Inside each foam underarm bolster of a patient lift runs a stiff core, which takes the user's weight to a bracket. All of it lies in one plane.

- The bolster is 124 mm thick. Its axis has a front leg of 242 mm and a rear leg of 312 mm, measured to their corner, where it turns by 44.5 degrees.
- An 8 mm aluminium bracket supports the core from below along the front leg, as far as 190 mm from the bolster's front end. Its edge lies 15 mm below the axis.
- Load: 300 N in any direction near the rear end.
- Both ends of the bolster must stay soft, because they meet ribs and arms.
- Foam is poured round it and must not run inside.
- 800 a year; the same piece serves right and left.

A round tube bends equally well in every direction and has no edges to cut the foam. Thirty millimetres puts its underside on the bracket's edge, where it is welded, and leaves about 46 mm of foam all round.

The tube stops 60 mm short of the bolster's front end and 55 mm short of where its rear end begins to round off, so both stay soft. Its free end is then 296 mm from the end of the bracket, and 300 N gives 89 N m there. With a 2.5 mm wall the section modulus is 1,372 mm³ and the stress 65 MPa. Beside a weld 6061 is good for about 96, so the wall is not generous.

One bend of 44.5 degrees follows the bolster. Its radius of 120 mm, four diameters, is gentle enough for hard-tempered tube. The ends are cut square for push-in plugs that keep the foam out. Lying in one plane, the piece fits both sides.

The part in CadQuery (millimetres):

```python
"""Bolster core. Its axis lies in the xy plane. The origin is at the bracket's foot, so the bolster's front end is at (-73, 71)."""

import math
import cadquery as cq


def polar(start, length, angle):
    """The point that lies length from start, angle degrees above the first axis."""
    return (start[0] + length * math.cos(math.radians(angle)), start[1] + length * math.sin(math.radians(angle)))


BOLSTER_FRONT, FRONT_LEG, REAR_LEG = (-73, 71), (242, 30), (312, 74.5)  # front end as (x, y); legs as (length, angle)
BOLSTER_KNEE = polar(BOLSTER_FRONT, *FRONT_LEG)
BOLSTER_TIP = polar(BOLSTER_KNEE, *REAR_LEG)
CORE_D = 30
CORE_WALL = 2.5
CORE_BEND = 120
CORE_SHORT = (60, 55)

core_front = polar(BOLSTER_FRONT, CORE_SHORT[0], FRONT_LEG[1])
core_tip = polar(BOLSTER_TIP, -CORE_SHORT[1], REAR_LEG[1])
setback = CORE_BEND * math.tan(math.radians(REAR_LEG[1] - FRONT_LEG[1]) / 2)  # from the knee to either end of the bend

path = (
    cq.Workplane("XY")
    .moveTo(*core_front)
    .lineTo(*polar(BOLSTER_KNEE, -setback, FRONT_LEG[1]))
    .tangentArcPoint(polar(BOLSTER_KNEE, setback, REAR_LEG[1]), relative=False)
    .lineTo(*core_tip)
    .wire()
)

result = (
    cq.Workplane(cq.Plane(origin=(*core_front, 0), xDir=(0, 0, 1), normal=(*polar((0, 0), 1, FRONT_LEG[1]), 0)))
    .circle(CORE_D / 2)
    .circle(CORE_D / 2 - CORE_WALL)
    .sweep(path)
)
```
